Contacts on a manikin's chest unscrew by hand, while their leads stay in the body. The piece between them is yours: a conducting bush through the trunk's plastic wall.

From outside in: the skin is 2.5 mm thick with a 16.2 mm hole, and the bush must end flush with it. The wall is 5 mm, slightly curved, with a 10.2 mm round hole. Behind it lies a plastic anchor, 4 mm thick, pegged to the wall; its hole is 10.3 mm with two flats 8.8 mm apart, and it must stop the bush from turning. The lead's ring lug, 0.8 mm thick, is held on the inner end by an M5 × 8 screw.

The contact has an M5 shank 8 mm long, plain for the first 1.5 mm. Defibrillator shocks send 80 A through for some milliseconds. Six per manikin, 1,200 a year.

Contact and lug are each screwed flat against an end of the bush, so current passes metal to metal and nothing is soldered. Brass C360 conducts well and cuts cleanly, which suits turning at this number.

The flange is 16 mm across and 2.5 mm thick, so it fills the skin's hole and ends level with it. The body is 10 mm with two milled flats, 8.5 mm apart, that key into the anchor. Hand torque on the contact then goes into the wall.

An M10×1 thread takes a 5 mm nut behind the anchor. Wall, anchor and nut add up to 14 mm and the body is 16, so its end still stands proud on a curved wall and the lug seats on brass.

M5 runs right through. At 18.5 mm over all, the contact's 8 mm and the lug screw's 7.2 don't meet. The mouth is opened to 5.5 mm for 2 mm, which takes the contact's plain part.

CAD program (build123d, mm):

```python
"""Stud socket. Its flange lies on the shell, as high as the skin, and a nut holds it from inside. Stud and ring lug are each screwed against one of its ends."""

from collections import namedtuple
from build123d import *

ADD = Mode.ADD
CUT = Mode.SUBTRACT
FAR = 1200  # beyond any piece
CLEAR = {3: 3.4, 4: 4.5, 5: 5.5, 8: 9}  # clearance holes
SKIN = 2.5
Terminal = namedtuple("Terminal", "d flats bore head head_h length thread nut_af nut_h")
STUD_SOCKET, SOCKET_MOUTH = Terminal(10, 8.5, 5, 16, SKIN, 16, 12, 16, 5), 2


def box(x=(-FAR, FAR), y=(-FAR, FAR), z=(-FAR, FAR)):
    (x0, x1), (y0, y1), (z0, z1) = sorted(x), sorted(y), sorted(z)
    return Solid.make_box(x1 - x0, y1 - y0, z1 - z0, Plane((x0, y0, z0)))


def block(x, y, z, mode=ADD, r=0, about=Axis.Z):
    """A feature: a box between the limits, its edges along one axis rounded."""
    solid = box(x, y, z)
    add(solid.fillet(r, solid.edges().filter_by(about) if about else solid.edges()) if r else solid, mode=mode)


def rod(d, start, end, mode=ADD):
    """A feature: a round boss, or with CUT a hole, from point to point."""
    along = Vector(end) - Vector(start)
    add(Solid.make_cylinder(d / 2, along.length, Plane(start, z_dir=along)), mode=mode)


def both(half):
    return -half, half


def outline(*corners, r=0):
    with BuildSketch() as sketch:
        area = sum(a[0] * b[1] - a[1] * b[0] for a, b in zip(corners, corners[1:] + corners[:1]))
        Polygon(*(corners if area > 0 else corners[::-1]), align=None)
        if r:
            fillet(sketch.vertices(), r)
    return sketch.sketch


def turned(profile, bore=0):
    """A round piece from its outer profile (radius, z), with z rising."""
    with BuildPart() as part:
        revolve(Plane.XZ * outline((bore / 2, profile[0][1]), *profile, (bore / 2, profile[-1][1])), Axis.Z)
    return part.part


def spindle_profile(size, extra=0):
    r, head, end = size.d / 2, size.head / 2, size.length + extra
    return (head - 0.5, -size.head_h), (head, 0.5 - size.head_h), (head, 0), (r, 0), (r, end - 0.8), (r - 0.8, end)


def spindle(size, extra=0):
    with BuildPart() as part:
        add(turned(spindle_profile(size, extra), size.bore))
        for side in (-1, 1):
            block(both(size.d), (side * size.flats / 2, side * size.d), (0, FAR), CUT)
    return part.part


with BuildPart() as part:
    add(spindle(STUD_SOCKET))
    rod(CLEAR[5], (0, 0, -STUD_SOCKET.head_h), (0, 0, SOCKET_MOUTH - STUD_SOCKET.head_h), CUT)

result = part.part
```
